Each rear castor of a tractor-mounted field implement has a fork with two legs, one on each side of the wheel. This part is one leg.

- Datum: the wheel's axle, 25 mm in diameter.
- The leg hangs from a flat steel crown plate 225 mm above the axle. The plate reaches from 140 mm ahead of the axle to directly over it, and the swivel axis is 90 mm ahead.
- The wheel is 400 mm in diameter and 100 mm wide; the legs stand 124 mm apart.
- A stop for the axle's head, 36 mm wide, is welded on one leg, from 15.4 to 31.4 mm above the axle.
- Load per leg: 1.6 kN at rest, 4.7 kN on bumps. Scuffing adds 0.8 kN sideways at the axle.
- Mud and stones; 1,000 a year.

Sideways scuffing decides the thickness. At the weld, 0.8 kN x 225 mm = 180 N m bends the plate about its weak axis. With a 100 mm wide foot in 9.53 mm plate that is about 120 MPa, comfortable in S355. The vertical 4.7 kN acts 60 mm behind the foot's middle and adds little more than 20 MPa.

The outline is a taper, cut by laser with no bend. The foot runs from 110 to 10 mm ahead of the axle, so it lies wholly under the crown with room for a weld all round. The lower end is a 32 mm radius about the axle. That leaves 19 mm of steel round the 25.3 mm hole, and the leg is still wide enough above it for the 36 mm stop.

The leg is symmetrical through its thickness, so the same piece serves both sides of the wheel.

The model, in CadQuery:

```python
"""Fork leg."""

import math
import cadquery as cq

PLATE_10 = 9.53
WHEEL_R = 200
AXLE = 25
TRAIL = 90
FORK_TOP = 425
FORK_Y = (-20, 80)
BOSS_R = 32


def tangent_point(y, z, side):
    """Where a line from (y, z) touches the boss round the axle; side is 1 for the rear, -1 for the front."""
    angle = math.atan2(z, y) + side * math.acos(BOSS_R / math.hypot(y, z))
    return BOSS_R * math.cos(angle), BOSS_R * math.sin(angle)


top = FORK_TOP - WHEEL_R
rear, front = [y - TRAIL for y in FORK_Y]

leg = (
    cq.Workplane("YZ")
    .moveTo(*tangent_point(front, top, -1))
    .lineTo(front, top)
    .lineTo(rear, top)
    .lineTo(*tangent_point(rear, top, 1))
    .threePointArc((0, -BOSS_R), tangent_point(front, top, -1))
    .close()
    .moveTo(0, 0)
    .circle((AXLE + 0.3) / 2)
    .extrude(PLATE_10 / 2, both=True)
)

result = leg
```
